- Weather cover over a drone's electronics; it comes off for service. Sun, rain; 200 a year.
- Datum: centre line, on the rim's gasket; nose toward -y, z up.
- Rim edge, right half, mirrored: (112,-368) (151,-219) (182,-192) (198,-85) (198,69) (179,158) (144,178) (93,216).
- M3 inserts in the rim, mirrored: (48,-363) (116,-334) (139,-245) (182,-163) (193,-69) (193,47) (181,125) (111,196) (51,211).
- Six arm blocks, 40 wide, rise through the edge at (±173,-210), (±207,3), (±167,175), heading 50.5° forward, 0° and 60° aft of sideways. Latch hooks reach 14 inside these points.
- Beneath: autopilot, 45 wide, y -180 to -90, top z 24; two antennas, 46 across, at (±116,38), top z 40.
- Lifting eyes, M4, on posts at (±131,-156), top z 18.3.
- On top: satellite antenna, 46 across, at y -88, within 15° of level, with a 3 mm lead through an 8 mm hole; flat hatch 62 × 130 at y 88, M3 screws at x ±25, y 30 and 146, into nut plates bonded under the cover, opening 36 × 100.

This is a large, thin cover, wanted 200 times a year, so I form it from one ASA sheet over a single-sided tool. ASA stands sun and rain, and it lets the antennas beneath see the sky. Every side leans so that the sheet releases, and the top edges are rounded.

The wall is 1.7 mm. Stepped tiers stiffen it and follow what lies beneath. The base rises to z 20, so its underside meets the eye posts at 18.3. A hood and a hump cover the autopilot, and two blisters clear the antennas at the sides. The hump's top slopes 12.5° and carries the satellite antenna. A flat spine at z 47 seats the hatch.

A flange follows the rim and takes its 18 screws in 3.4 mm holes. After forming, a router cuts the outline, the holes, the hatch opening and six notches. Each notch is 48 mm wide and reaches 15.5 mm in, which leaves room for the latch hook behind its block.

The part in CadQuery (millimetres):

```python
"""Canopy."""

import math
import cadquery as cq

Z = cq.Vector(0, 0, 1)
SIDES = (1, -1)
CLEAR = {3: 3.4, 4: 4.5}
HULL_LINE = [(117, -374), (156, -222), (188, -195), (204, -85), (204, 70), (184, 162), (147, 183), (95, 222)]
HULL_CORNER = 10
RIM_H = 50
RIM_TOP_IN = 6
CANOPY_SCREW_IN = 11
RIM_SCREW_SPOTS = [(0, 0.28), (1, 0.2), (1, 0.8), (3, 0.25), (4, 0.1), (4, 0.86), (5, 0.65), (7, 0.6), (8, 0.22)]  # edge of the hull line, share of it
ARM_ROWS = [((173, -210), -50.5, 428, -3), ((207, 3), 0, 498, 3), ((167, 175), 60, 391, -3)]
BLOCK_W = 40
LEG_X = 168
CANOPY_WALL, CANOPY_FOOT_IN, CANOPY_NOTCH, CANOPY_CORNER, CANOPY_EDGE = 1.7, 16, -15.5, 7, 4
BASE_Z, SPINE_Z, DOME_AT, DOME_TILT = 20, 47, (-88, 64), -12.5
BASE_TOP = [(104, -272), (134, -205), (166, -180), (179, -85), (179, 70), (161, 150), (132, 165), (86, 194)]
SHOULDER = (18, [(98, -266), (118, -150), (174, -82), (174, 68), (141, 140), (82, 188)], [(76, -250), (100, -140), (161, -72), (161, 64), (129, 129), (74, 174)], (0, 32, 0))
HUMP = (19, [(103, -197), (120, -149), (78, -9)], [(46, -140), (53, -122), (42, -45)], (*DOME_AT, DOME_TILT))
SPINE = (29, [(70, -70), (66, 150), (48, 176)], [(52, -55), (44, 142), (34, 162)], (0, SPINE_Z, 0))
BLISTER = (29, [(60, -28), (158, -44), (160, 66), (132, 114), (60, 110)], [(86, -6), (143, -14), (146, 56), (130, 86), (86, 82)], (0, 60, 1))
HOOD_ROWS = [(-354, 62, 54, 8), (-332, 70, 53, 22), (-305, 76, 52, 34), (-265, 80, 52, 43), (-215, 82, 52, 46), (-165, 82, 52, 46)]  # y, half width at foot and top, height
HOOD_LIP = [(-352, 0), (-322, 42)]
SCOOP, SCOOP_AT, SCOOP_TILT = (0, [(17, -20), (21, 52)], [(31, -30), (35, 68)], (0, 14, 0)), (-316, 29), 10  # a channel down the hood: its floor passes through y, z
HATCH_AT = 88
HATCH_WINDOW = (36, 100)
HATCH_XS = (-25, 25)
HATCH_YS = (-58, 58)
HATCH_SCREWS = [(x, y) for x in HATCH_XS for y in HATCH_YS]
LEAD_D = 8
EYES = [(131, -156), (-131, -156)]


def both_sides(half):
    """A whole outline from its right half."""
    return [*half, *[(-x, *rest) for x, *rest in reversed(half)]]


def inset(points, by):
    """The outline with every edge moved inward, all alike or each by its own amount."""
    flat, by = [cq.Vector(p[0], p[1]) for p in points], by if isinstance(by, list) else [by] * len(points)
    hand = math.copysign(1, sum(a.cross(b).z for a, b in zip(flat, flat[1:] + flat[:1])))
    moved = []
    for k, p in enumerate(flat):
        m, n = (Z.cross(way.normalized()) * hand for way in (p - flat[k - 1], flat[(k + 1) % len(flat)] - p))
        a, b, c = by[k - 1], by[k], m.dot(n)
        q = p + (m + n) * ((a + b) / 2 / (1 + c)) + (m - n) * ((a - b) / 2 / (1 - c) if c < 0.98 else 0)
        moved.append((q.x, q.y))
    return moved


def rounded_wire(corners, radii):
    ends, edges = [], []
    for k, (p, r) in enumerate(zip(corners, radii)):
        a, b = (corners[k - 1] - p).normalized(), (corners[(k + 1) % len(corners)] - p).normalized()
        half = math.acos(max(-1, min(1, a.dot(b)))) / 2
        ends.append((p + a * (r / math.tan(half)), p + (a + b).normalized() * (r / math.sin(half) - r), p + b * (r / math.tan(half))) if r else (p, p, p))
    for k, (start, middle, end) in enumerate(ends):
        edges.append(cq.Edge.makeLine(ends[k - 1][2], start))
        if radii[k]:
            edges.append(cq.Edge.makeThreePointArc(start, middle, end))
    return cq.Wire.assembleEdges(edges)


HULL_OUTLINE = both_sides(HULL_LINE)
ROOTS = [cq.Location((s * x, y, 0), (0, 0, 1), 90 + s * (heading - 90)) for s in SIDES for (x, y), heading, _, _ in ARM_ROWS]


def rim_screws(by):
    """Screws round the hull, so far inside its widest line."""
    line = [cq.Vector(x, y) for x, y in inset(HULL_OUTLINE, by)]
    half = [line[k - 1] + (line[k] - line[k - 1]) * (1 - share if k == 0 else share) for k, share in RIM_SCREW_SPOTS]
    return [(s * p.x, p.y) for s in SIDES for p in half]


def tier(rows, wall, whole=False, side=1, edge=CANOPY_EDGE):
    """One raised step of the canopy, so far inside its outer face."""
    foot_z, foot, top, (top_y, top_z, tilt) = rows
    lean = math.tan(math.radians(tilt))
    rings = [ring if whole else both_sides(ring) for ring in (foot, top)]
    lower, upper = [cq.Vector(x, y, foot_z) for x, y in rings[0]], [cq.Vector(x, y, top_z + (y - top_y) * lean) for x, y in rings[1]]
    normals = [(c - a).cross(d - b) for a, b, c, d in zip(lower, lower[1:] + lower[:1], upper[1:] + upper[:1], upper)]
    foot, top = (inset(ring, [wall * math.tan(math.acos(abs(n.z) / n.Length) / 2) for n in normals])[::side] for ring in rings)
    corners = [
        [cq.Vector(side * x, y, foot_z - wall) for x, y in foot],
        [cq.Vector(side * x, y, top_z - wall * math.hypot(1, lean) + (y - top_y) * lean) for x, y in top],
    ]
    step = cq.Solid.makeLoft([rounded_wire(ring, [CANOPY_CORNER - wall / 2] * len(ring)) for ring in corners], True)
    return step.fillet(edge - wall, step.faces(">Z").Edges()) if edge else step


def canopy_form(wall):
    """All that lies under the canopy's outer face (0) or inner face (its wall)."""
    def bonnet(y, foot, top, z):
        line = both_sides([(foot - wall * 0.7, -wall, 0), (top - wall * 0.7, z - wall, CANOPY_EDGE + 1 - wall)])
        return rounded_wire([cq.Vector(x, y, h) for x, h, _ in line], [r for _, _, r in line])

    (y0, z0), (y1, z1) = HOOD_LIP
    lip = (
        cq.Workplane("YZ")
        .polyline([(y0 + wall / 2, z0 - wall), (y1 + wall / 2, z1 - wall), (y0 - 20, z1), (y0 - 20, z0 - wall)])
        .close()
        .extrude(LEG_X, both=True)
    )
    scoop_place = cq.Location((0, *SCOOP_AT), (1, 0, 0), SCOOP_TILT) * cq.Location((0, 0, -2 * wall))
    scoop = tier(SCOOP, -wall, edge=0).moved(scoop_place)
    hood = cq.Workplane(obj=cq.Solid.makeLoft([bonnet(*row) for row in HOOD_ROWS])).cut(lip).cut(scoop)

    form = cq.Workplane(obj=tier((0, inset(HULL_OUTLINE, CANOPY_FOOT_IN)[:len(HULL_LINE)], BASE_TOP, (0, BASE_Z, 0)), wall))
    for step in (tier(SHOULDER, wall), hood, tier(HUMP, wall), tier(SPINE, wall), *[tier(BLISTER, wall, True, s) for s in SIDES]):
        form = form.union(step)
    return form


def flange():
    plate = (
        cq.Workplane("XY")
        .polyline(inset(HULL_OUTLINE, RIM_TOP_IN))
        .close()
        .extrude(CANOPY_WALL)
        .edges("|Z")
        .fillet(HULL_CORNER)
    )
    notch = (
        cq.Workplane("XY", origin=(CANOPY_NOTCH + BLOCK_W / 2, 0, CANOPY_WALL / 2))
        .box(BLOCK_W, BLOCK_W + 8, 2 * CANOPY_WALL)
        .edges("|Z")
        .fillet(3.5)
        .val()
    )
    for root in ROOTS:
        plate = plate.cut(notch.moved(root))
    return plate.pushPoints(rim_screws(CANOPY_SCREW_IN)).circle(CLEAR[3] / 2).cutBlind(CANOPY_WALL)


def rods(starts, d, length):
    return cq.Workplane("XY").pushPoints(starts).circle(d / 2).extrude(length)


window = (
    cq.Workplane("XY", origin=(0, HATCH_AT, 0))
    .rect(*HATCH_WINDOW)
    .extrude(2 * RIM_H)
    .edges("|Z")
    .fillet(6)
)

canopy = (
    flange()
    .union(canopy_form(0))
    .cut(canopy_form(CANOPY_WALL))
    .cut(rods(EYES, CLEAR[4], RIM_H))
    .cut(rods([(x, HATCH_AT + y) for x, y in HATCH_SCREWS], CLEAR[3], 2 * RIM_H))
    .cut(rods([(0, DOME_AT[0])], LEAD_D, 2 * RIM_H))
    .cut(window)
)

result = canopy
```
